Behind a toy robot's face, two lamps on one board light two eyes, and this part must keep each lamp's light in its own eye; 150,000 are needed a year, for indoor use and with no load but light clamping. Measured from the middle of the board's front face, the lamps and eyes are centred 18 mm to each side, each eye is an upright oval 14 x 17 mm, and the flat back of the lens that covers both lies 3.8 mm ahead, with hollows of 12.1 x 15.1 mm behind the eyes. Two screw bosses, up to 4.7 mm across, pass from the face to the board 6 mm to each side of the middle. The board is 46 mm wide and 13 mm high.

Light must not cross 3.8 mm of open space between board and lens, so each lamp gets an oval tube that fills that depth. Black ABS blocks the light, and injection moulding makes both tubes at once.

A flange 1.2 mm thick joins them and lies flat on the back of the lens. Its 5 mm holes pass over the two bosses, which locate the part, so it needs no fastening of its own: board and lens hold it.

Inside, each tube is about 12 x 15 mm and matches the hollow in the lens. The walls are 1.2 mm all along, because the outside and the inside both narrow by 2 degrees towards the board: one half of the mould leaves towards the board, and the cores leave towards the lens.

The board alone would not close the tubes: as wide there as the hollows in the lens, they would open 15.1 mm high and reach 24.1 mm from the middle, but it is 13 mm high and ends at 23 mm. Slits of up to 1.1 mm above, below and at the outer sides would let light out into the head, and so towards the other eye. So each tube ends at the board in a wall 1.2 mm thick, with an oval opening of 8 x 11 mm for the lamp, which the board laps by 1 mm. A lamp 5 mm square fits in it, and the wall doesn't shade the eye: even from that lamp's edge, light to the side of the hollow passes the opening's rim 1.7 mm above the board.

The model, in CadQuery:

```python
"""Light baffle, in the robot's coordinates: the middle of the board's front face is at (0, -19.5, 102.5), forward is -y and up is z."""

import math
import cadquery as cq

RIB = 1.2
BOSS = 4.6
EYE_X = 18
EYE_Z = 102.5
EYE_W = 14
EYE_H = 17
LENS_Y = -24.5
EYE_BOARD_Y = -19.5
EYE_SCREW_X = 6


def upright(y, x=0):
    """The plane across the robot at y: its x is x, its y is z, and its normal points forward."""
    return cq.Workplane("XZ", origin=(x, y, EYE_Z))


def eyes(y, length, grow):
    """Both eyes' ovals, grown, from y over a length along y; they narrow on the way by 2 degrees."""
    end = grow - length * math.tan(math.radians(2))
    return (
        upright(y, EYE_X)
        .ellipse(EYE_W / 2 + grow, EYE_H / 2 + grow)
        .workplane(offset=-length)
        .ellipse(EYE_W / 2 + end, EYE_H / 2 + end)
        .loft(ruled=True)
        .mirror("YZ", union=True)
    )


def spectacles(y, grow):
    """Both eyes and the bridge between them, with holes for the two bosses from the face."""
    bridge = (
        upright(y)
        .rect(2 * EYE_X, 9)
        .pushPoints([(EYE_SCREW_X, 0), (-EYE_SCREW_X, 0)])
        .circle(BOSS / 2 + 0.2)
        .extrude(-RIB)
    )
    return (
        upright(y)
        .pushPoints([(EYE_X, 0), (-EYE_X, 0)])
        .ellipse(EYE_W / 2 + grow, EYE_H / 2 + grow)
        .extrude(-RIB)
        .union(bridge)
    )


result = (
    spectacles(LENS_Y + RIB, 0.8)
    .union(eyes(LENS_Y + RIB, EYE_BOARD_Y - LENS_Y - RIB, 0.3))
    # Hollows from the lens to an end wall on the board, and the lamps' openings in that wall
    .cut(eyes(LENS_Y, EYE_BOARD_Y - RIB - LENS_Y, -0.9))
    .cut(eyes(LENS_Y, EYE_BOARD_Y + 1 - LENS_Y, -2.8))
)
```
